With the door of a 400 A panel open, this keeps hands off bare 400 V copper while the fitter still sees it and works the switch by hand. From the cabinet's middle and underside, it is held by M5 screws at 264 left and right, 200 and 650 up, on brackets whose faces are 39 behind the door's front; the copper ends 625 up, control gear begins at 712, and the side walls are 298 out. It goes in from the front, through a door opening whose rims stand 277 out on each side. The handle's axis is 20 left and 364 up: about it the operator fills 126 left to 24 right and 42 up and down, a stored handle is drawn out to 194 left, and a padlock latch sweeps from about 23 left to 18 right, down to 74 below. Yearly need: 500.

Seeing the contacts and staying safe calls for a clear, tough sheet: polycarbonate, 4 mm, cut to shape. It is 548 wide, which passes the door opening with 3 mm to spare on each side, and runs from 135 to 686 up, so it covers the copper and ends below the control gear.

The top edge is bent back hot over a form, with an inside radius of 4. This flange is 52 deep; it narrows the way in from above and stiffens the top edge.

One window serves the operator and the handle. It reaches 215 left and 29 right of the axis and 45 up and down, which leaves 5 mm beside the operator, 3 above and below it, and 21 beyond the drawn handle. Below, a notch down to 77 stays about 3 mm clear of the latch, in or out, so the padlock goes on with the guard in place.

Four 6 mm holes give the M5 screws play for the brackets' tolerances.

The part in FreeCAD (millimetres):

```python
"""Guard. Its rear face lies on z = 0. The cut-out frees the operator, the handle's socket and the stored handle."""

import math

import FreeCAD as App
import Part
from FreeCAD import Vector

GUARD_T = 4
GUARD_W = 548
GUARD_Z = (135, 686)
GUARD_FLANGE = 52
GUARD_WINDOW = (-215, 29, 45)  # from the handle's axis: left, right, half the height
GUARD_NOTCH = [(-26, -71, 9), (-3, -77, 10), (21.5, -77, 12)]  # 3 clear of the latch, in or out
GUARD_SCREW_X = 264
GUARD_SCREW_Z = (200, 650)
SHAFT_X = -20
SWITCH_Z = 364


def outline(points):
    """A face through corners (x, y) or (x, y, radius)."""
    corners = [Vector(p[0], p[1], 0) for p in points]
    bends = []
    for i, p in enumerate(points):
        corner = corners[i]
        if len(p) == 2:
            bends.append((corner,))
            continue
        r = p[2]
        a = (corners[i - 1] - corner).normalize()
        b = (corners[(i + 1) % len(corners)] - corner).normalize()
        half = a.getAngle(b) / 2
        start = corner + a * (r / math.tan(half))
        middle = corner + (a + b).normalize() * (r / math.sin(half) - r)
        end = corner + b * (r / math.tan(half))
        bends.append((start, middle, end))
    edges = []
    for bend, following in zip(bends, bends[1:] + bends[:1]):
        if len(bend) == 3:
            edges.append(Part.Arc(*bend).toShape())
        edges.append(Part.LineSegment(bend[-1], following[0]).toShape())
    return Part.Face(Part.Wire(edges))


left, right, y = GUARD_WINDOW

section = outline([
    (GUARD_Z[0], 0),
    (GUARD_Z[1] - GUARD_T, 0, GUARD_T),
    (GUARD_Z[1] - GUARD_T, GUARD_T - GUARD_FLANGE),
    (GUARD_Z[1], GUARD_T - GUARD_FLANGE),
    (GUARD_Z[1], GUARD_T, 2 * GUARD_T),
    (GUARD_Z[0], GUARD_T),
])
# Section x runs along y, section y along z
section.Placement = App.Placement(Vector(-GUARD_W / 2, 0, 0), App.Rotation(Vector(1, 1, 1), 120))
guard = section.extrude(Vector(GUARD_W, 0, 0))

window = outline([(left, -y, 4), (GUARD_NOTCH[0][0], -y, 2), *GUARD_NOTCH, (GUARD_NOTCH[-1][0], -y, 2), (right, -y, 4), (right, y, 4), (left, y, 4)])
window.translate(Vector(SHAFT_X, SWITCH_Z, 0))
guard = guard.cut(window.extrude(Vector(0, 0, GUARD_T)))

for s in (-1, 1):
    for z in GUARD_SCREW_Z:
        guard = guard.cut(Part.makeCylinder(6 / 2, GUARD_T, Vector(s * GUARD_SCREW_X, z, 0)))

result = guard
Part.show(result)
```
